Two servo motors above a robot's elbow drive two wheels on one common axis. This plate carries the motors and closes the gear case. The datum is that axis on the case's face, x across and y up.

- Motor axes at (−30, ±52), which puts both 60 mm from the wheels' axis. This distance sets the gears' play.
- Each motor: 6 kg, flange 100 square, pilot 95 × 3, four M6 screws on a 115 circle, peak torque 11 N m.
- The pinions measure up to 58 mm and should come out with their motors. They line up with their wheels when the motors' flanges sit 20 mm off the case's face.
- Case: M6 threads at (−62, ±109), (2, ±109) and (52, ±32); 6 mm dowels at (−30, ±109).
- The opening to close is 96 mm round the axis and 66 mm round each pinion.
- The case is filled with grease from outside.
- 400 plates a year.

Everything here depends on where the two motors sit relative to the case's dowels. The plate is therefore milled from 6061-T6 plate, with registers, dowel holes and outline cut in one set-up.

It is 20 thick. Each register takes 4 mm, and the motors' M6 threads run 12 mm deep from the same face. The two 95 mm registers lie 104 mm apart, which leaves a 9 mm bridge between them.

Below each register a 62 mm hole lets the largest pinion through with 2 mm all round, so a motor can be changed with its pinion on and the grease case otherwise shut.

The outline is a rounded block for the motors joined to a lobe of 72 mm radius round the wheels. Six clearance holes take the case's screws, and the dowels slide in reamed holes. Two M10 × 1 threads in the lobe open into the gear room, one to fill it and one to let air out.

The model, in build123d:

```python
"""Motor plate."""

import math
from typing import NamedTuple
from build123d import *

class Holes(NamedTuple):
    """Round cuts that run into a face: drill, tap, tap through, ream, pocket, or seat (to size, with a lead-in). A "face" or "groove" clears depth above it."""
    face: Plane
    spots: list
    d: float
    depth: float
    kind: str = "drill"
    cored: float = 0  # the opening that is there before the cut
    pitch: float = 0  # of a thread that isn't metric coarse


class Flats(NamedTuple):
    """Rectangles with round corners, milled down to a face from depth above it."""
    face: Plane
    spots: list
    w: float
    h: float
    depth: float
    r: float = 25


class Turned(NamedTuple):
    """Steps (diameter, where it ends) from start up the axis, grooves (diameter, from, to), and the ends of outside steps at which a cone leads a seal's lip on."""
    start: float
    outside: list
    inside: list = []
    grooves: list = []
    coned: list = []


class Teeth(NamedTuple):
    module: float
    count: int
    start: float
    end: float


class Key(NamedTuple):
    """DIN 6885 A, with the depths of its keyways."""
    w: float
    h: float
    length: float
    shaft: float
    hub: float


class Gear(NamedTuple):
    blank: Turned
    teeth: Teeth
    key: Key = None
    keyway: float = 0  # its length


class Motor(NamedTuple):
    """Lengths count from the flange's face."""
    flange: float
    plate: float
    frame: float
    brake_d: float
    brake: float
    cap_d: float
    cap: float
    pilot: float
    circle: float
    screw: int
    shaft_d: float
    shaft: float
    shoulder: float
    key: Key
    key_at: float
    tip: int
    plug: float


def up(z, x=0, y=0):
    return Plane((x, y, z), (1, 0, 0), (0, 0, 1))


def polar(r, angle):
    return (r * math.cos(math.radians(angle)), r * math.sin(math.radians(angle)))


def ring(d, count, first=None):
    """A bolt circle; it straddles the x axis unless first is given."""
    return [polar(d / 2, (180 / count if first is None else first) + 360 * k / count) for k in range(count)]


def grid(xs, ys):
    return [(x, y) for x in xs for y in ys]


def oblong(x0, x1, y0, y1, r=0):
    return [(x0, y0, r), (x1, y0, r), (x1, y1, r), (x0, y1, r)]


def mirrored(half):
    """An outline from its half on one side of the first axis."""
    return half + [(p[0], -p[1], *p[2:]) for p in half[::-1] if p[1]]


PITCH = {3: 0.5, 4: 0.7, 5: 0.8, 6: 1, 8: 1.25, 10: 1.5, 12: 1.75, 16: 2, 20: 2.5}  # ISO 261
CLEAR = {3: 3.4, 4: 4.5, 5: 5.5, 6: 6.6, 8: 9, 10: 11, 12: 13.5, 16: 20, 20: 22}  # ISO 273, but wider for M16
KEY_19 = Key(6, 6, 25, 3.5, 2.8)
KEY_30 = Key(6, 6, 14, 3.5, 2.8)
MID = [(0, 0)]
DOWEL_FIT = 0.02  # a dowel's hole is reamed so much under where it is driven in, and over where it slides
LEAD = 0.5  # lead-in chamfers
WRIST_MOTOR = Motor(100, 10, 110, 96, 155, 70, 182, 95, 115, 6, 19, 58, 24, KEY_19, 41, 6, 22)
WRIST_PINION = Gear(Turned(0, [(44, 16), (31, 36)], [(19, 36)]), Teeth(2, 20, 0, 16), KEY_19, 36)
PITCH_WHEEL = Gear(Turned(0, [(84, 14), (35, 18)], [(30, 18)]), Teeth(2, 40, 0, 14), KEY_30, 18)
TURN_PINION = Gear(Turned(0, [(58, 16), (31, 36)], [(19, 36)]), Teeth(2, 27, 0, 16), KEY_19, 36)


def grease_port(face, depth):
    """Takes a DIN 906 M10x1 plug."""
    return Holes(face, MID, 10, depth, "tap through", pitch=1)


def grease_ports(faces, depth):
    return {f"grease {name}": grease_port(face, depth) for name, face in zip(("inlet", "outlet"), faces)}


GEAR_CASE_X = -135
WRIST_MOTOR_X = -115
GEAR_CASE = mirrored([(-92, 115, 24), (0, 118), (28, 116, 22)])
GEAR_CASE_R = 72
WRIST_CENTRES = WRIST_PINION.teeth.module * (WRIST_PINION.teeth.count + PITCH_WHEEL.teeth.count) / 2
WRIST_MOTORS = [polar(WRIST_CENTRES, 120), polar(WRIST_CENTRES, 240)]  # pitch, tool turn
PINION_WAY = TURN_PINION.blank.outside[0][0] + 4
MOTOR_PLATE_SCREWS = grid((-62, 2), (-109, 109)) + grid([52], (-32, 32))
MOTOR_PLATE_DOWELS = grid([-30], (-109, 109))
MOTOR_PLATE_T = WRIST_MOTOR_X - GEAR_CASE_X
MOTOR_PLATE_PLUGS = [up(MOTOR_PLATE_T, 33, y) for y in (-20, 20)]
MOTOR_PLATE_CUTS = {
    "motor registers": Holes(up(MOTOR_PLATE_T), WRIST_MOTORS, WRIST_MOTOR.pilot, 4, "seat"),
    "pinion passages": Holes(up(MOTOR_PLATE_T - 4), WRIST_MOTORS, PINION_WAY, MOTOR_PLATE_T - 3, "pocket"),
    "motor screws": Holes(up(MOTOR_PLATE_T), [(x + u, y + v) for x, y in WRIST_MOTORS for u, v in ring(WRIST_MOTOR.circle, 4)], 6, 12, "tap"),
    "screw holes": Holes(up(MOTOR_PLATE_T), MOTOR_PLATE_SCREWS, CLEAR[6], MOTOR_PLATE_T),
    "dowel holes": Holes(up(MOTOR_PLATE_T), MOTOR_PLATE_DOWELS, 6 + DOWEL_FIT, MOTOR_PLATE_T, "ream"),
    **grease_ports(MOTOR_PLATE_PLUGS, MOTOR_PLATE_T),
}


def outline(points, plane=Plane.XY):
    """A sketch through corners (u, v) or (u, v, radius)."""
    edges, ends = [], []
    if sum(a[0] * b[1] - a[1] * b[0] for a, b in zip(points, points[1:] + points[:1])) < 0:
        points = points[::-1]
    for k, corner in enumerate(points):
        before, here, after = (Vector(*p[:2]) for p in (points[k - 1], corner, points[(k + 1) % len(points)]))
        a, b, r = (before - here).normalized(), (after - here).normalized(), sum(corner[2:])
        half = math.radians(a.get_angle(b)) / 2
        ends.append((here + a * (r / math.tan(half)), here + b * (r / math.tan(half))))
        edges.append([Edge.make_three_point_arc(ends[k][0], here + (a + b).normalized() * (r / math.sin(half) - r), ends[k][1])] if r else [])
    for k, (_, end) in enumerate(ends):
        edges[k].append(Edge.make_line(end, ends[(k + 1) % len(ends)][0]))
    return plane * Face(Wire(sum(edges, [])))


def spun(profile, plane=Plane.XY):
    """A profile (radius, height) revolved about the plane's normal."""
    return plane * Solid.revolve(outline(profile, Plane.XZ), 360, Axis.Z)


def rod(d, z0, z1, plane=Plane.XY):
    return Solid.make_cylinder(d / 2, z1 - z0, plane.offset(z0))


def tap_drill(cut):
    """A thread's core diameter, and how deep that is drilled."""
    pitch = cut.pitch or PITCH[cut.d]
    return {8: 6.8, 12: 10.2}.get(cut.d, round(cut.d - pitch, 1)), cut.depth + 2 * pitch * (cut.kind == "tap")


def cutter(cut):
    """The room that one cut leaves, with its face on z = 0."""
    if isinstance(cut, Flats):
        return Solid.extrude(outline(oblong(-cut.w / 2, cut.w / 2, -cut.h / 2, cut.h / 2, cut.r)), (0, 0, cut.depth))
    r = cut.d / 2
    if cut.kind == "seat":
        return spun([(0, -cut.depth), (r, -cut.depth), (r, -LEAD), (r + LEAD, 0), (0, 0)])
    if cut.kind == "tap":
        core, deep = tap_drill(cut)
        return spun([(0, -deep), (core / 2, -deep), (core / 2, -cut.depth), (r, -cut.depth), (r, 0), (0, 0)])
    return rod(cut.d, 0, cut.depth) if cut.kind in ("face", "groove") else rod(cut.d, -cut.depth, 0)


def on(face, spots=MID, lift=0):
    """Places on a plane or in a frame."""
    frame = face.location if isinstance(face, Plane) else face
    return [frame * Pos(u, v, lift) for u, v in spots]


def machine(*cuts):
    """Takes the cuts out of the piece that is being built."""
    add([place * room for cut in cuts for room in [cutter(cut)] for place in on(cut.face, cut.spots)], mode=Mode.SUBTRACT)


with BuildPart() as plate:
    with BuildSketch() as plan:
        add(outline(GEAR_CASE))
        Circle(GEAR_CASE_R)
        fillet([v for v in plan.vertices() if abs(math.hypot(v.X, v.Y) - GEAR_CASE_R) < 0.01 and abs(v.Y) > 1], 10)
    extrude(amount=MOTOR_PLATE_T)
    machine(*MOTOR_PLATE_CUTS.values())

result = plate.part
```
